- The rear frame of an open camera cage that tilts inside a drone's gimbal fork.
- Datum: the tilt axis is z = 0, and x = 0 is the middle of the fork.
- Bars of the cage end against its front face with M2.5 threads: at x = 71 and -91, each at z = 34.5, 16.5 and -30; at (-16, 47); and, for the camera's tray, at (18, -38) and (-52, -38).
- The tray is 6 mm thick. Its tongue, 22 mm wide and centred on x = -7, runs out through this frame, with a 6.5 mm radius at each side of its root.
- The camera slides back through the frame. It needs x = -77 to 51 and z = -27 to 39. Its riser slides through with it, on the tray's top, and needs x = -27 to 13 and z = -35 to -27.
- The fork is at x = -97 and a motor at x = 76.
- Load: 80 N downward at the two tray screws, in a hard landing.
- 60 a year; mass on the tilt axis should be low.

The frame links nine screws in one plane round a large opening. Laser-cut 6061-T6, 2 mm thick, does that in one cut.

Outside it measures 170 x 92 mm, which leaves 2 mm to the fork and 1 mm to the motor. The 146 x 79 mm window passes the camera at both ends of its slide. Its lower edge is level with the tray's top, so the riser has no gap there: the frame is pushed down in the play of its holes, 0.2 mm, as it is screwed on, lest the riser catch. That leaves side bars 12 mm wide, and upper and lower ones of 6.5 mm. The holes are 2.9 mm, so that nine screws can find their threads.

The lower bar is cut away for 36 mm round the tongue, half a millimetre more than its rounded root on each side. The tray, screwed to both stubs, bridges the gap. Even if a stub had to carry its 40 N alone over 45 mm, it would see 40 × 45 / (2 × 6.5² / 6) = 128 MPa, against a yield of 240 MPa. Tumbling takes off the sharp edges.

CAD program (CadQuery, mm):

```python
"""Cage back, open below for the tongue of the tray, which bridges the gap. Drawn flat: y here is the brief's z, and z runs from the rear face at 0 to the front face."""

import cadquery as cq

M25_CLEAR = 2.9
CAGE_X = -10
CAGE_Z = 4.5
CAGE_SIZE = (170, 92)
CAGE_CORNER = 9
CAGE_WINDOW = (146, 79)
CAGE_T = 2
SIDE_X = 81
SIDE_SCREWS = (34.5, 16.5)
SPACER_Z = -30
BRIDGE_X = -16
BRIDGE_Z = 47
BAR_T = 6
SHELF_X = -17
SHELF_Z = -38
SHELF_SCREWS = 70
TONGUE_X = -7
TONGUE_WIDTH = 22
TONGUE_BLEND = 6.5

SHELF_HOLES = [s * SHELF_SCREWS / 2 for s in (1, -1)]
CAGE_SCREWS = [(CAGE_X + s * SIDE_X, z) for s in (1, -1) for z in (*SIDE_SCREWS, SPACER_Z)] + [(BRIDGE_X, BRIDGE_Z)] + [(SHELF_X + x, SHELF_Z) for x in SHELF_HOLES]
gap = TONGUE_WIDTH + 2 * TONGUE_BLEND + 1

window = (
    cq.Workplane("XY")
    .center(CAGE_X, CAGE_Z)
    .rect(*CAGE_WINDOW)
    .extrude(CAGE_T)
    .edges("|Z")
    .fillet(6)
)
opening = cq.Workplane("XY").center(TONGUE_X, SHELF_Z).rect(gap, 2 * BAR_T).extrude(CAGE_T)

frame = (
    cq.Workplane("XY")
    .center(CAGE_X, CAGE_Z)
    .rect(*CAGE_SIZE)
    .extrude(CAGE_T)
    .edges("|Z")
    .fillet(CAGE_CORNER)
    .cut(window)
    .cut(opening)
    .faces(">Z")
    .workplane(origin=(0, 0, CAGE_T))
    .pushPoints(CAGE_SCREWS)
    .hole(M25_CLEAR)
)

result = frame
```
